- Front half of a sealed ball round a stabilised camera, with the window in it.
- Datum: the ball's centre; forward along the lens.
- It screws to a frame with flat sides 107 mm to left and right, M3 threads 18 mm forward and 55 mm above and below the centre. Trunnions of 35 mm pass through on the tilt axis. A rubber seal of 52 mm on each lies against the ball's flat side and covers the gap round the trunnion.
- Window: glass 206 mm across, 4 mm thick, on a 3 mm foam ring squeezed to 2 mm. It faces 7 degrees upward, and the front of its seat crosses the lens axis 113 mm forward.
- A retainer presses on the glass, with four 2.9 mm tapping screws on a 222 mm circle, 30 mm behind the seat's front.
- The rear half meets it at the centre plane, with 2 mm of squeezed foam.
- It tilts inside a housing of radius 169 mm and half width 111.5 mm.
- Rain, -10 to 40 °C. Two a year.

Putting the glass in from inside means that wind and knocks push it against its retainer, and none of the window's screws lies in the rain. The shell ends in a lip 2.5 mm thick round a clear opening of 196 mm. Behind it a 207 mm recess centres foam and glass.

So large a window doesn't fit a plain sphere. The body has a radius of 155 mm, with flats at 110 mm that rest on the frame, and a short round snout of 216 mm diameter carries the glass. The snout's farthest corner is hypot(126, 108) = 166 mm from the centre and clears the housing by 3 mm.

Printed PA12, painted, gives this form without a mould. The wall is 3 mm. Four 9 mm bosses inside have 2.2 mm pilot holes for the retainer's screws. The side screws are countersunk, as the housing passes 1.5 mm away. The edge stops 1 mm short of the centre plane, for half the foam.

CAD program (CadQuery, mm):

```python
"""Front ball shell."""

from math import cos, radians, sin
import cadquery as cq

GASKET_T = 2
BALL_R, BALL_HALF, BALL_WALL = 155, 110, 3
SNOUT_R, WINDOW_AT, WINDOW_CANT, WINDOW_D = 108, 113, 7, 196
GLASS_D, GLASS_T, WINDOW_LIP = 206, 4, 2.5  # the glass goes in from inside, behind the shell's lip
GLASS_BACK = WINDOW_LIP + GASKET_T + GLASS_T
BEZEL_PCD = 222
BEZEL_DEEP = 30
BEZEL_BOSS = 9
BALL_SCREWS = [(18, z) for z in (-55, 55)]  # reached with the housing off and the lens turned down
CLEAR = {3: 3.4, 4: 4.5, 5: 5.5, 6: 6.6, 8: 9, 10: 11, 12: 13.5, 16: 17.5}
TAPPING_PILOT = 2.2

SIDEWAYS = [(s, cq.Plane((s * BALL_HALF, 0, 0), (0, s, 0), (s, 0, 0))) for s in (1, -1)]  # z outward, y up: right, left
WINDOW = cq.Plane((0, -WINDOW_AT, 0), (1, 0, 0), (0, -cos(radians(WINDOW_CANT)), sin(radians(WINDOW_CANT))))


def window(depth=0):
    return cq.Workplane(WINDOW).workplane(offset=-depth)


def bezel_screws(d, depth):
    return window(BEZEL_DEEP).polarArray(BEZEL_PCD / 2, 45, 360, 4).circle(d / 2).extrude(depth)


def ball_body(wall, window_depth):
    return (
        cq.Workplane("YZ")
        .sphere(BALL_R - wall)
        .intersect(cq.Workplane("XY").box(2 * (BALL_HALF - wall), 400, 400))
        .union(cq.Workplane("XZ").circle(SNOUT_R - wall).extrude(BALL_R))
        .cut(window(window_depth).rect(500, 500).extrude(150))
    )


room = ball_body(BALL_WALL, GLASS_BACK).cut(bezel_screws(BEZEL_BOSS, BEZEL_DEEP))
part = (
    ball_body(0, 0)
    .cut(room)
    .cut(cq.Workplane("XZ", origin=(0, -GASKET_T / 2, 0)).rect(400, 400).extrude(-200))
)

for s, side in SIDEWAYS:
    part = part.cut(cq.Workplane(side).circle(36 / 2).extrude(-BALL_WALL))
    part = (
        part.copyWorkplane(cq.Workplane(side))
        .pushPoints([(-s * y, z) for y, z in BALL_SCREWS])
        .cskHole(CLEAR[3], 2 * 3.4, 90, depth=BALL_WALL)
    )

part = (
    part.cut(window().circle(WINDOW_D / 2).extrude(-GLASS_BACK))
    .cut(window(WINDOW_LIP).circle((GLASS_D + 1) / 2).extrude(-GLASS_BACK))
    .cut(bezel_screws(TAPPING_PILOT, 8))
)

result = part
```
